This part closes the underside of an electric kettle over its mains wiring, and the kettle stands on it. From the standing plane upward, the vessel's edge, 131.1 mm across, is at 7 mm, and above it runs a bore of 128.6 mm. Three posts, tapped M3, end at 5.9 mm on a radius of 28 mm, 120° apart. A round coupler, 40 mm across, comes through the middle down to 1 mm. The full kettle weighs 17 N and is often set down hard on a flat, wet deck. Steam and drips get inside and must run out. A heater at about 160 °C hangs down to 9.4 mm. Yearly need: 100,000.

Mains wiring, heat and knocks call for a stiff, flame-retardant plastic, so I mould it in a V-0 grade of PA6 with 30% glass, 2 mm thick. The plain grade burns on.

Six toes, 1 mm high on a radius of 56 mm, carry the kettle. They hold the three 4 mm drains off the deck, where a flat underside would close them. The rim stops 0.4 mm below the vessel's edge, so the screws pull the cover onto the posts and not onto the weld. Inside the rim a lip 4 mm high enters the bore with 0.3 mm of play and centres the cover.

At each post the floor rises into a boss with a seat sunk from below. An M3 × 6 screw then has 4 mm of thread in the post, and its head stays above the underside. The centre hole clears the coupler by 0.3 mm. The mould parts at the shoulder, the widest place.

CAD program (OpenSCAD, mm):

```openscad
// Bottom cover.

$fn = 96;
EPS = 0.01;

BODY_T = 0.6;
FOOT_R = 65.25;
SEAM_Z = 7;
FLOOR_T = 0.6;
FLOOR_Z = 19.4;  // the floor's underside
FLOOR_PLAY = 0.05;
M3_HOLE = 3.4;
SPREADER_T = 2;
HEATER_Z = FLOOR_Z - SPREADER_T;
POSTS = [for (a = [60, 180, 300]) [28, a]];
EAR_T = 1;
POST_L = 10;
WASHER_T = 0.5;
POST_Z = HEATER_Z - EAR_T - WASHER_T - POST_L;
COUPLER_R = 20;
COVER_T = 2;
COVER_R = 65.5;
COVER_FOOT_R = 63.5;
COVER_Z = SEAM_Z - 0.4;
COVER_LIP = 4;
// the kettle stands on these, so that its drains stay open
TOE_D = 6;
TOE_H = 1;
TOE_R = 56;
TOE_N = 6;
DRAIN_D = 4;
DRAIN_R = 54;

flange = FOOT_R - (BODY_T + FLOOR_T) / 2 - FLOOR_PLAY;  // the floor's flange fits the body's straight foot
lip = flange - FLOOR_T / 2 - 0.3;
inside = TOE_H + COVER_T;

// (radius, height, fillet) corners
outline = [
    [0, TOE_H, 0],
    [COVER_FOOT_R, TOE_H, 3],
    [COVER_R - 0.05, COVER_Z - 1.5, 0],
    [COVER_R, COVER_Z, 0],
    [lip, COVER_Z, 0],
    [lip - 0.1, COVER_Z + COVER_LIP, 0],
    [lip - 1.3, COVER_Z + COVER_LIP, 0],
    [lip - 1.4, COVER_Z - 1, 0],
    [COVER_FOOT_R - 1.8, inside, 1],
    [0, inside, 0]
];

function xy(p) = [p[0], p[1]];
function unit(v) = v / norm(v);

// The arc of radius r that rounds corner b between its neighbours a and c.
function arc(a, b, c, r, steps = 16) =
    let (
        u = unit(a - b),
        v = unit(c - b),
        half = acos(u * v) / 2,
        centre = b + unit(u + v) * r / sin(half),
        start = b + u * r / tan(half) - centre,
        from = atan2(start[1], start[0]),
        sweep = sign(cross(v, u)) * (180 - 2 * half)
    )
    [for (i = [0 : steps])
        let (t = from + sweep * i / steps)
        centre + r * [cos(t), sin(t)]];

function rounded(corners) =
    let (n = len(corners))
    [for (i = [0 : n - 1])
        let (p = corners[i])
        each p[2] == 0
            ? [xy(p)]
            : arc(xy(corners[(i + n - 1) % n]), xy(p), xy(corners[(i + 1) % n]), p[2])];

module polar(r, angle) {
    rotate(angle) translate([r, 0, 0]) children();
}

// A boss or core pin: d across at z0, and narrower by its draft at z1.
// It reaches EPS beyond z0, into or out of the face it stands on.
module tapered(d, z0, z1, draft = 0.5) {
    h = abs(z1 - z0);
    translate([0, 0, z0])
        rotate([z1 < z0 ? 180 : 0, 0, 0])
            translate([0, 0, -EPS])
                cylinder(h = h + EPS, r1 = d / 2 + EPS * tan(draft), r2 = d / 2 - h * tan(draft));
}

module at_posts() {
    for (p = POSTS) polar(p[0], p[1]) children();
}

module cover() {
    difference() {
        union() {
            rotate_extrude($fn = 360) polygon(rounded(outline));

            for (i = [0 : TOE_N - 1])
                polar(TOE_R, 30 + i * 360 / TOE_N) tapered(TOE_D, TOE_H, 0, 30);

            at_posts() tapered(10.6, inside, POST_Z, 1);
        }

        // sunk seats for the screws
        at_posts() {
            tapered(7, TOE_H, POST_Z - COVER_T, 1);
            cylinder(h = COVER_Z, d = M3_HOLE);
        }

        cylinder(h = COVER_Z, r = COUPLER_R + 0.3, $fn = 180);

        for (i = [0 : 2])
            polar(DRAIN_R, 60 + i * 120) cylinder(h = COVER_Z, d = DRAIN_D);
    }
}

cover();
```
